Where two aluminium box beams of a drone's frame cross, one 70 mm high and the other 40 mm, a single M8 bolt runs through both and must not crush them. This piece stands inside the beams round the bolt and takes its clamping force of 9.4 kN. All walls are 3 mm thick, so the inner faces of the two outermost walls are 104 mm apart. The narrower beam is 24 mm wide inside. The two walls that meet between the beams may be drilled to suit the piece, which is put in before the second beam goes on. A drone has six such joints, which makes 1,800 pieces a year.

The job is a column between two walls, so a length of drawn 6061-T6 tube, sawn and deburred, does it.

The length is 104 mm, from inner face to inner face: the 110 mm stack less one 3 mm wall at each end. One sleeve passes through the two meeting walls and supports both beams at once. It also keys them together sideways.

The tube is 12 mm outside with a 1.5 mm wall. Its 9 mm bore clears the M8 bolt by 0.5 mm all round. The section is 49.5 mm², so 9.4 kN gives 190 MPa, below the alloy's yield of about 275 MPa. The margin is modest: a bolt tightened to 16 kN would bring 320 MPa and shorten the sleeve, so the torque has to be kept to 15 N m.

The part in CadQuery (millimetres):

```python
"""Frame sleeve."""

import cadquery as cq

BEAM_H = 70
BEAM_WALL = 3
BRIDGE_H = 40
CRUSH_D = {5: 8, 6: 10, 8: 12, 12: 16}
CRUSH_WALL = {5: 1, 6: 1.5, 8: 1.5, 12: 1.5}
# goes in through one wall and keeps its bolt from crushing the box
SLEEVE_BOLT = 8
SLEEVE_LENGTH = BEAM_H + BRIDGE_H - 2 * BEAM_WALL

result = (
    cq.Workplane("XY")
    .circle(CRUSH_D[SLEEVE_BOLT] / 2)
    .circle(CRUSH_D[SLEEVE_BOLT] / 2 - CRUSH_WALL[SLEEVE_BOLT])
    .extrude(SLEEVE_LENGTH)
)
```
